Forty of these a year run lengthwise through the palm of a clear hand extension and join its base block to the finger roots. Measure x from the block's rear face and z from the rod line. The rear plate, x = 0 to 3, has a slot 10.2 high at z = 0. Three 3 mm cross plates, centred on x = 44.5, 80 and 87, come up from below and interlock at z = 1. Rods of 5 mm cross at x = 12.5 and 22.5. The palm plate lies on z = 12, with a 12.2 mm slot at x = 58; a lower plate lies under z = -10, with a 6.2 mm slot at x = 93. All slots are 3.2 wide. A 1 mm cord crosses at x = 70, z = 3, and another at z = -7.5 between x = 104 and 115. A finger's cross piece begins at x = 114.5. A knock puts about 0.9 N m on each spine at the front plate.

This is a flat beam that others slot into, so it is laser-cut from 3 mm cast acrylic to suit the 3.2 mm slots. Cast sheet can be several tenths off its nominal thickness, so it is gauged first, and used only where it is within 0.1 mm of 3 mm.

It is 22 mm deep, from z = -10 to 12, and fills the space between the two palm plates. The three cross plates enter slots 11 mm deep from below, which leaves 11 mm above them. There the section modulus is 3 × 11² / 6 = 60 mm³, and 0.9 N m gives 15 MPa, without counting help from the palm plate.

Keys 2 mm high, 12 mm long on top and 6 mm below, locate the plates. A rounded tab goes through the rear plate and stands 5 mm proud. The lower front edge slopes from x = 98 up to z = 4 at x = 113, so that the cord at z = -7.5 passes beneath it. The other cord has a 3 mm hole with chamfered rims.

The part in FreeCAD (millimetres):

```python
"""Spine, drawn flat: x is the brief's x, y is the brief's z, and the thickness is centred on z = 0."""

import FreeCAD as App
import Part
from FreeCAD import Vector

THIN = 2  # cast acrylic for link plates, palm and cuff
SHEET = 3  # cast acrylic for the frame and the cord guides
SLOT_PLAY = 0.2  # of a slot over its tab, and of a drilled hole over a stock rod
LEAD_IN = 0.3  # chamfer on pins, rods and holes
CORNER = 1.5  # on outer corners
KEY = 12
BLOCK_LENGTH = 46
FRONT_X = BLOCK_LENGTH - SHEET / 2
DECK, FRAME_BOTTOM = 12, -10  # the palm plate lies on the deck
SPINE_TAIL = 5
SPINE_TAB = 10
SPINE_KEY_X = 58
NOSE_X = 98
NOSE_Z = 4
SPINE_END = 113
ROD_D = 5
ROD_XS = (12.5, 22.5)
CROSS_XS = (80, 87)
HALVING_Z = 1  # where spines and cross plates are halved together
THUMB_CORD_Z, THUMB_EYE_X = 3, 70  # the thumb's cord in the palm
TIE_KEY = 6
TIE_KEY_X = 93


def corners(plate, *points):
    """The plate's upright edges at these points."""
    return [e for e in plate.Edges if any(e.CenterOfMass.distanceToPoint(Vector(x, y, 0)) < 1e-3 for x, y in points)]


def hole_rims(plate):
    """The edges of a flat plate's round holes, on both faces."""
    return [e for e in plate.Edges if isinstance(e.Curve, Part.Circle) and e.isClosed()]


def block(x, y, length, width):
    """A rectangle of sheet, centred on x, y."""
    return Part.makeBox(length, width, SHEET, Vector(x - length / 2, y - width / 2, -SHEET / 2))


def hole(x, y, diameter):
    return Part.makeCylinder(diameter / 2, SHEET, Vector(x, y, -SHEET / 2))


nose = (NOSE_X, FRAME_BOTTOM), (SPINE_END, NOSE_Z)
points = [(SHEET, FRAME_BOTTOM), *nose, (SPINE_END, DECK), (SHEET, DECK)]
outline = Part.makePolygon([Vector(x, y, -SHEET / 2) for x, y in points + points[:1]])
spine = Part.Face(outline).extrude(Vector(0, 0, SHEET))
spine = spine.makeFillet(CORNER, corners(spine, *nose))

tail = block(SHEET, 0, 2 * (SHEET + SPINE_TAIL), SPINE_TAB)
tail = tail.makeFillet(CORNER, corners(tail, (-SPINE_TAIL, -SPINE_TAB / 2), (-SPINE_TAIL, SPINE_TAB / 2)))
keys = [
    block(SPINE_KEY_X, DECK + THIN / 2, KEY, THIN),
    block(TIE_KEY_X, FRAME_BOTTOM - THIN / 2, TIE_KEY, THIN),
]
spine = spine.multiFuse([tail, *keys]).removeSplitter()

slots = [block(x, FRAME_BOTTOM, SHEET + SLOT_PLAY, 2 * (HALVING_Z - FRAME_BOTTOM)) for x in (FRONT_X, *CROSS_XS)]
holes = [hole(x, 0, ROD_D + SLOT_PLAY) for x in ROD_XS]
holes.append(hole(THUMB_EYE_X, THUMB_CORD_Z, SHEET))
for tool in slots + holes:
    spine = spine.cut(tool)
spine = spine.removeSplitter()
spine = spine.makeChamfer(LEAD_IN, hole_rims(spine))

result = spine
Part.show(result)
```
